- This is the hand grip of a hydraulic quick coupler. It locks twelve 6.5 mm balls into a plug and frees them when pulled rearward, in gloves.
- Datum: the coupler's mouth face, z 0, sleeve at rest.
- Balls at z 10.7. Locked, their outsides lie on a 47.2 mm circle and each presses outward with 1.55 kN. Freed, their centres must reach radius 21.6 mm or more, but stay within 23 mm.
- The body inside: 47 mm diameter up to z 20.7, then a 48 mm step that ends the travel; a 53.9 mm collar at z 34.4 to 36.4.
- Return spring: from the collar's front face forward, 21.2 mm long at rest, swelling to 53.5 mm outside, 22 to 27 N.
- Front stop: a ring of 2.5 mm wire, mean radius 23 mm, z 5.5.
- Yanks of 400 N either way; mud and rain.
- Up to 65 mm across; 50,000 a year.

The bore does the work, in three steps. A 52.1 mm recess at the front frees the balls, a 30° ramp drives them in, and a 47.2 mm land from z 6.9 to 13.2 locks them. The spring's length puts the land's rear face at z 13.2, so the travel to the step is 7.5 mm. The ball centres can then reach radius 22.0 mm. The same ramp rests on the stop ring and presses it inward.

The balls load the land as a hoop: 18.6 kN / 2π over 29 mm² is about 100 MPa. C45 carries that, and induction hardening guards ramp and land against dents. The land is ground afterwards.

Behind it a 54.3 mm bore gives the spring room to swell and reaches over the collar. This skirt is thin, 0.95 mm at the rear groove, and stays soft.

The piece is turned from tube. Two diamond knurls, rolled before hardening, give gloves a grip on the 58 mm outside. Zinc plating, then baking, finishes it.

CAD program (FreeCAD, mm):

```python
"""Sleeve. One tooth's width of crossed knurl grooves, in a column, repeated all round."""

import math
import FreeCAD as App
import Part
from FreeCAD import Vector

EDGE = 0.3
ROOT_R = 0.5
SLEEVE_D, SLEEVE_L, SLEEVE_CHAMFER = 58, 35.8, 0.7
BAND_D, BAND_Z = 56.6, (11.3, 23.2)  # smooth band between the knurls
KNURL_TEETH, KNURL_DEPTH = 84, 0.5  # rolled diamond knurl at 45 degrees
RIM_D, RIM_GROOVE_D, RIM_GROOVE_R, RIM_GROOVE_Z = 57.4, 56.2, 2, 32.4
RECESS_D = 52.1  # lets the balls out
RAMP_Z, RAMP_ANGLE = 2.7, 30  # shallow enough to drive dry balls in without wedging them
LAND_D, LAND_END_Z = 47.2, 13.2  # locks the balls on a circle of 34.2
SPRING_BORE_D = 54.3


def run(d1, d2, angle=45):
    """Length of a cone between two diameters, at this angle to the axis."""
    return abs(d1 - d2) / 2 / math.tan(math.radians(angle))


def on_ramp(radius, ball):
    """Where the centre of a ball or wire lies along the sleeve when it touches the ramp."""
    return RAMP_Z + run(RECESS_D, 2 * radius, RAMP_ANGLE) - ball / 2 / math.sin(math.radians(RAMP_ANGLE))


KNURL_PITCH = math.pi * SLEEVE_D / KNURL_TEETH
RAMP_END_Z = on_ramp(LAND_D / 2, 0)
GRIP = [
    (SLEEVE_D - 2 * SLEEVE_CHAMFER, 0), (SLEEVE_D, SLEEVE_CHAMFER),
    (SLEEVE_D, BAND_Z[0] - run(SLEEVE_D, BAND_D)), (BAND_D, BAND_Z[0]),
    (BAND_D, BAND_Z[1]), (SLEEVE_D, BAND_Z[1] + run(SLEEVE_D, BAND_D)),
    (SLEEVE_D, RIM_GROOVE_Z - EDGE), (RIM_D, RIM_GROOVE_Z), (RIM_D, SLEEVE_L - EDGE), (RIM_D - 2 * EDGE, SLEEVE_L)]
RECESS = [(RECESS_D + 2 * EDGE, 0), (RECESS_D, EDGE), (RECESS_D, RAMP_Z)]
LAND = [(LAND_D, RAMP_END_Z), (LAND_D, LAND_END_Z)]
SPRING_ROOM = [(SPRING_BORE_D, LAND_END_Z), (SPRING_BORE_D, SLEEVE_L - EDGE), (SPRING_BORE_D + 2 * EDGE, SLEEVE_L)]

ORIGIN, X, Y, Z = Vector(0, 0, 0), Vector(1, 0, 0), Vector(0, 1, 0), Vector(0, 0, 1)


def section(outline):
    """The half section inside a closed outline."""
    points = [Vector(d / 2, 0, z) for d, z in outline]
    return Part.Face(Part.makePolygon(points + points[:1]))


tooth, root = 360 / KNURL_TEETH, SLEEVE_D / 2 - KNURL_DEPTH
start = -1.5 * KNURL_PITCH
groove = Part.Face(Part.makePolygon([
    Vector(root, 0, start), Vector(root + 1, -1, start), Vector(root + 1, 1, start), Vector(root, 0, start),
])).extrude(Vector(0, 0, 3 * KNURL_PITCH))

rim_groove = Part.makeCircle(RIM_GROOVE_R, Vector(RIM_GROOVE_D / 2 + RIM_GROOVE_R, 0, RIM_GROOVE_Z), Y)
profile = section(GRIP + (RECESS + LAND + SPRING_ROOM)[::-1]).cut(Part.Face(Part.Wire(rim_groove)))
sleeve = profile.Faces[0].revolve(ORIGIN, Z, 360)
spring_seat = [
    edge for edge in sleeve.Edges
    if isinstance(edge.Curve, Part.Circle)
    and abs(edge.Curve.Radius - SPRING_BORE_D / 2) < 1e-6
    and abs(edge.Curve.Center.z - LAND_END_Z) < 1e-6
]
sleeve = sleeve.makeFillet(ROOT_R, spring_seat)
# a quarter tooth round, the seam runs in the grooves and splits no diamond
sleeve = sleeve.rotated(ORIGIN, Z, tooth / 4)

grooves = []
for hand in 45, -45:
    slanted = groove.rotated(ORIGIN, X, hand)
    for n in range(math.ceil(RIM_GROOVE_Z / KNURL_PITCH)):
        grooves.append(slanted.translated(Vector(0, 0, n * KNURL_PITCH)))

sector = Part.makeCylinder(SLEEVE_D / 2 + 0.2, SLEEVE_L, ORIGIN, Z, tooth).rotated(ORIGIN, Z, -tooth / 2)
column = grooves[0].multiFuse(grooves[1:]).common(sector)

result = sleeve.cut([column.rotated(ORIGIN, Z, i * tooth) for i in range(KNURL_TEETH)])
Part.show(result)
```
